- One of two sides that hold a swinging neck on a post; this is the left one. Two needed a year.
- Datum: the neck axis, x backward, z up, y outward from the middle plane. All in mm.
- Post: its face is at y 20, from x 50 to 90. M5 fixing points are at x 60 and 80, z 5 and -188.
- Neck shaft at (0, 0): a 10 mm journal, 9 across level flats. The parts on it need this side's inner face at y 41.96.
- Cylinder pin at (28, -186): an 8 mm journal, 7 across level flats, with its shoulder at the same y.
- Front brace: M3 threads at (4.1, -46.8) and (12.0, -100.2).
- The neck swings inside, out to y 40.7 over its screw heads.
- Loads: 380 N at the shaft and 430 N at the pin, or 360 N fore and aft at the shaft.

The pivot face lies 22 mm further out than the post, so the plate has to step. Packing blocks would do it, but they add parts and joints. Two opposite bends in one laser-cut 5052 plate do the same with no tooling.

At 3 mm thick, the pin's journal presses on the hole with 430 N / (7.85 x 2.7 mm) = 20 MPa, far below yield. Both pivot holes are cut with flats, so shaft and pin cannot turn while their end screws are tightened.

The step stands at x 47, just ahead of the post, and runs the full 209 mm height as a stiffening web. Behind it a 40 mm foot lies on the post and takes four M5 screws, in two pairs 193 mm apart. The front edge leans 8.5°, parallel to the line of the brace screws. The neck's screw heads pass the inner face with 1.3 mm to spare.

The model, in build123d:

```python
"""Left post side. The origin is on the neck axis in the middle plane; outward is -y here, so the part lies from y -20 to -45."""

from math import atan2, degrees, radians, tan
from build123d import *

SHEET = 1.9
PLATE = 3.04
FLANGE, FLANGE_HOLE = 12.5, 6.2  # flat of a screwed flange, and its hole from the bend
CLEAR = {3: 3.4, 4: 4.5, 5: 5.5, 6: 6.4}  # ISO 273 clearance holes
RAIL = 40
SLOT_AT = 10
POST_X = 315
NECK_X = 245
POST_HALF, POST_TOP, POST_BOTTOM, POST_STEP = 45, 13, -196, 47
POST_FRONT_TOP, POST_FRONT_LEAN = -15, 8.5
POST_BOLT_Z, NECK_TAIL_PIN = (5, -188), (28, -186)
FRONT_FROM, FRONT_LENGTH = 55, 68  # down the sloping edge
BRACE_SCREW = 7
NECK_BEARING = (12, 24, 15.8)
JOURNALS = {12: (10, 9, 6), 10: (8, 7, 5)}
BIG_PIN = 10


def rounded(corners):
    """A face through corners (x, y, radius)."""
    face = Face(Wire.make_polygon([c[:2] for c in corners]))
    for x, y, radius in corners:
        if radius:
            face = face.fillet_2d(radius, [face.vertices().sort_by_distance((x, y, 0))[0]])
    return face


class Fold:
    """A bend on the edge a-b of a panel whose metal lies left of that edge. A positive angle folds toward the panel's
    normal; with none, the next panel runs straight across the link. plane: the next panel, x along the bend from b."""

    def __init__(self, panel, a, b, angle=None, t=SHEET, short=(0, 0)):
        start, end = panel.from_local_coords(a[:2]), panel.from_local_coords(b[:2])
        along, normal = (start - end).normalized(), panel.z_dir
        start, end = start - along * short[0], end + along * short[1]
        if angle is None:
            angle = degrees(atan2(-normal.Y, -normal.cross(along).Y))
        centre, hinge = end + normal * (2 * t if angle > 0 else -t), Axis((0, 0, 0), along)
        self.t, self.angle, self.length = t, angle, (start - end).length
        self.axis = Axis(centre, along if angle > 0 else -along)
        self.section = Face(Wire.make_polygon([start, end, end + normal * t, start + normal * t]))
        self.plane = Plane(centre + (end - centre).rotate(hinge, angle), along, normal.rotate(hinge, angle))
        self.root = [(0, 0, 0), (self.length, 0, 0)]

    def bend(self):
        revolve(self.section, self.axis, abs(self.angle))

    def flange(self, depth=FLANGE, corner=2):
        self.bend()
        outline = rounded([*self.root, (self.length, depth, corner), (0, depth, corner)])
        extrude(self.plane * outline, amount=self.t, dir=self.plane.z_dir)

    def then(self, flat, angle):
        """The next bend, parallel to this one, after so much flat."""
        return Fold(self.plane, (self.length, flat), (0, flat), angle, self.t)

    def seats(self, count, margin, inset=FLANGE_HOLE):
        """Evenly spaced screw seats on the flange's outer face, left and right."""
        spots = [margin + k * (self.length - 2 * margin) / max(count - 1, 1) for k in range(count)]
        points = [self.plane.from_local_coords((x, inset)) for x in spots]
        return [Plane((p.X, s * p.Y, p.Z), (0, 1, 0), -self.plane.z_dir).location for s in SIDES for p in points]


def at(point, y):
    """A seat at a side-view point, y from the middle, facing outward."""
    return Location((point[0], y, point[1]), (-90 if y > 0 else 90, 0, 0))


def on(link, seats):
    return [link * seat for seat in seats]


def pierce(seats, d, depth=8):
    for seat in seats:
        add(Solid.make_cylinder(d / 2, depth, Plane(seat * Pos(0, 0, -depth / 2))), mode=Mode.SUBTRACT)


def pilot(d, flats, play=0):
    """A round with two flats: it locates a pivot in its wall and keeps it from turning."""
    with BuildSketch() as section:
        Circle((d - play) / 2)
        Rectangle(d, flats - play, mode=Mode.INTERSECT)
    return section.sketch


def pilot_hole(point, half, size):
    extrude(at(point, half) * pilot(*size[:2]), amount=PLATE + 1, both=True, mode=Mode.SUBTRACT)


SIDES = (-1, 1)  # signs of y: the left side, then the right
AXIS = (0, 0)


def brace_seats(length, half):
    return [at((2 * SHEET + FLANGE_HOLE, k * (length / 2 - BRACE_SCREW)), s * half) for s in SIDES for k in SIDES]


FRONT = Pos(POST_FRONT_TOP, 0, POST_TOP) * Rot(0, -POST_FRONT_LEAN, 0) * Pos(0, 0, -FRONT_FROM - FRONT_LENGTH / 2)
FRONT_SEATS = brace_seats(FRONT_LENGTH, POST_HALF)
POST_SEATS = [at((POST_X - NECK_X + k * SLOT_AT, z), s * RAIL / 2) * Rot(0, 0, 90) for s in SIDES for z in POST_BOLT_Z for k in SIDES]


def make_right_post_side():
    flank, step_x = Plane.XZ.offset(-POST_HALF), POST_STEP - 2 * PLATE
    step = Fold(flank, (step_x, POST_BOTTOM), (step_x, POST_TOP), 90, PLATE)
    flat = POST_HALF - RAIL / 2 - 4 * PLATE
    foot_x = POST_FRONT_TOP + (POST_TOP - POST_BOTTOM) * tan(radians(POST_FRONT_LEAN))
    with BuildPart() as part:
        with BuildSketch(flank):
            add(rounded([(step_x, POST_BOTTOM, 0), (step_x, POST_TOP, 0), (POST_FRONT_TOP, POST_TOP, 3), (foot_x, POST_BOTTOM, 3)]))
        extrude(amount=PLATE)
        pilot_hole(AXIS, POST_HALF, JOURNALS[NECK_BEARING[0]])
        pilot_hole(NECK_TAIL_PIN, POST_HALF, JOURNALS[BIG_PIN])
        step.flange(flat, 0)
        step.then(flat, -90).flange(POST_X + RAIL / 2 - NECK_X - POST_STEP - PLATE)
        pierce(POST_SEATS, CLEAR[5])
        pierce(on(FRONT, FRONT_SEATS), CLEAR[3])
    return part.part


right = make_right_post_side()

with BuildPart() as part:
    add(right)
    mirror(about=Plane.XZ, mode=Mode.REPLACE)

result = part.part
```
